In a delta robot two parallel rods hang from each elbow and hold the platform at each wrist. This shaft turns in the joint and carries a rod at each end.

Datum: the shaft's middle.

- It runs in two ball bearings of 8 mm bore, with outer faces at 11.5 mm either side.
- Sleeves of 8 mm bore slide on outside them, out to 40.6 mm. Each is pushed against its bearing and locked to the shaft by an M3 set screw, which holds the shaft endways.
- End pieces of 6 mm bore cover 41 to 59 mm. Each has a flat, 4.5 mm from the axis.
- A rod pin stands square on each flat at exactly 50 mm: a 4 mm shoulder sunk 6 mm below the flat, then an M3 thread that grips the far side of the end piece.
- Both pins must be parallel, or the rods bind.
- Worst load: 60 N on one pin.
- Everything slides on from the ends.
- 60 a year.

The pins set the robot's geometry, so their seats go into the shaft itself, both sunk in one set-up. That makes them parallel and fixes their 100 mm spacing.

Each seat is a 4 mm bore that stops 6 mm below the flat, with a 3.1 mm hole beyond for the thread. The shoulder thus passes through the end piece into the shaft and takes the side load; the thread only clamps.

The shaft is 118 mm long. Its middle is ground to 7.99 mm for the bearings and sleeves. The ends are turned to 5.98 mm from 41 mm outward, which gives the end pieces a step to stop on and lets everything pass on from outside.

Bending is worst at the bearing's face: 60 N × 38.5 mm / 50 mm³ = 46 MPa. C45 carries that easily, and its stiffness and clean ground surface matter more. Small chamfers at the ends and steps lead the bores on.

CAD program (CadQuery, mm):

```python
"""Cross shaft."""

import cadquery as cq

ROD_PITCH = 100
LEAD = 0.5  # lead-in chamfers
SLIP = 0.02
BEARING = (8, 19, 6)
END_L = 18
END_FLAT = 4.5
END_BORE = 6
END_Z = (ROD_PITCH - END_L) / 2
PIN_D = 4
PIN_PILOT, PIN_PASS = 6, 3.1  # the pin's shoulder is sunk through the end piece into the shaft, and takes the bending


def turned(*corners):
    """A half section of (radius, z) corners, revolved about z."""
    return cq.Workplane("XZ").polyline(corners).close().revolve(360, (0, 0, 0), (0, 1, 0))


def shaft_profile():
    r, tip, end = (BEARING[0] - 0.01) / 2, (END_BORE - SLIP) / 2, END_Z + END_L  # g6 in the bearings
    return [(0, end), (tip - LEAD, end), (tip, end - LEAD), (tip, END_Z), (r - 0.3, END_Z), (r, END_Z - 0.3)]


shaft = (
    turned(*shaft_profile(), *[(r, -z) for r, z in reversed(shaft_profile())])
    .copyWorkplane(cq.Workplane("ZX", origin=(0, END_FLAT, 0)))
    .pushPoints([(s * ROD_PITCH / 2, 0) for s in (-1, 1)])
    .cboreHole(PIN_PASS, PIN_D, PIN_PILOT)
)

result = shaft
```
